We need the underside of a salon chair's base leg. The upper half exists: an arched steel shell, 4 mm thick, 355 MPa yield, open below. All distances are from the star's vertical axis. Its open edges lie in a plane that is 92 mm above the floor at the axis and falls 3° outward. Its half width grows evenly from 18.5 mm at 30 mm to 24 mm at 202 mm, and its arch is 18 to 17 mm high. Past 202 mm it bends down to the floor.

The inner end meets an upright round hub, 80 mm across, which stands from 69 to 111 mm above the floor. In the worst case the floor pushes up with 1,400 N at 290 mm. The upper half can't carry that at the hub alone. The assembled star passes through liquid baths, which must run out again. Quantity: 10,000 a year.

At the hub the moment is 1,400 N × 250 mm = 350 Nm. The upper shell alone would see about 700 MPa there, beyond its yield. Closed by a second arch the leg becomes a tube, and the stress falls to about 140 MPa.

The belly is a 3 mm pressing in S355, which welds well to the upper shell and hub. Its edges follow the upper shell's width, with a 0.2 mm gap for the seam. It is 18 mm deep at the root, so its end lands wholly on the hub, 17 mm at mid-length and 10 mm at 202 mm, since the moment falls outward. It can stop there: with 88 mm of lever left, the upper shell alone sees about 245 MPa. The arch has an even wall and is open toward the die.

The hub shuts the inner end. A 6 mm hole, 52 mm from the axis, drains all but a few millilitres of that pocket when the leg hangs with its tip up.

CAD program (FreeCAD, mm):

```python
"""Leg belly."""

import math

import FreeCAD as App
import Part
from FreeCAD import Vector

HUB_D = 80
HUB_TOP = 111
BELLY_T = 3
LEG_Z = 92
LEG_DROOP = 3
ROOT_GAP = 0.2
BELLY_ROWS = [(30, 18.5, 18), (116, 21.25, 17), (202, 24, 10)]
BELLY_DRAIN_D, BELLY_DRAIN_AT = 6, 52  # lets the plating baths run out
LEG_PLACE = App.Placement(Vector(0, 0, LEG_Z), App.Rotation(Vector(0, 1, 0), LEG_DROOP))
BELLY_PLACE = LEG_PLACE * App.Placement(
    Vector(0, 0, -ROOT_GAP), App.Rotation(Vector(1, 0, 0), 180)
)


def leg_form(rows, inset=0):
    """The solid under a leg's arched skin: straight through the rows."""
    arches = []
    for x, half, rise in rows:
        r = (half ** 2 + rise ** 2) / (2 * rise)
        foot = math.sqrt((r - inset) ** 2 - (rise - r) ** 2)
        start, end = Vector(x, foot, 0), Vector(x, -foot, 0)
        arch = Part.Arc(start, Vector(x, 0, rise - inset), end).toShape()
        arches.append(Part.Wire([arch, Part.makeLine(end, start)]))
    return Part.makeLoft(arches, True, False)


drain = Part.makeCylinder(BELLY_DRAIN_D / 2, 2 * HUB_D, Vector(BELLY_DRAIN_AT, 0, -HUB_D))
belly = leg_form(BELLY_ROWS).cut(leg_form(BELLY_ROWS, BELLY_T)).cut(drain)
belly.Placement = BELLY_PLACE

# half a turn keeps the cylinder's seam off the leg's root
hub = Part.makeCylinder(HUB_D / 2, 2 * HUB_TOP).rotated(Vector(0, 0, 0), Vector(0, 0, 1), 180)

result = belly.cut(hub)
Part.show(result)
```
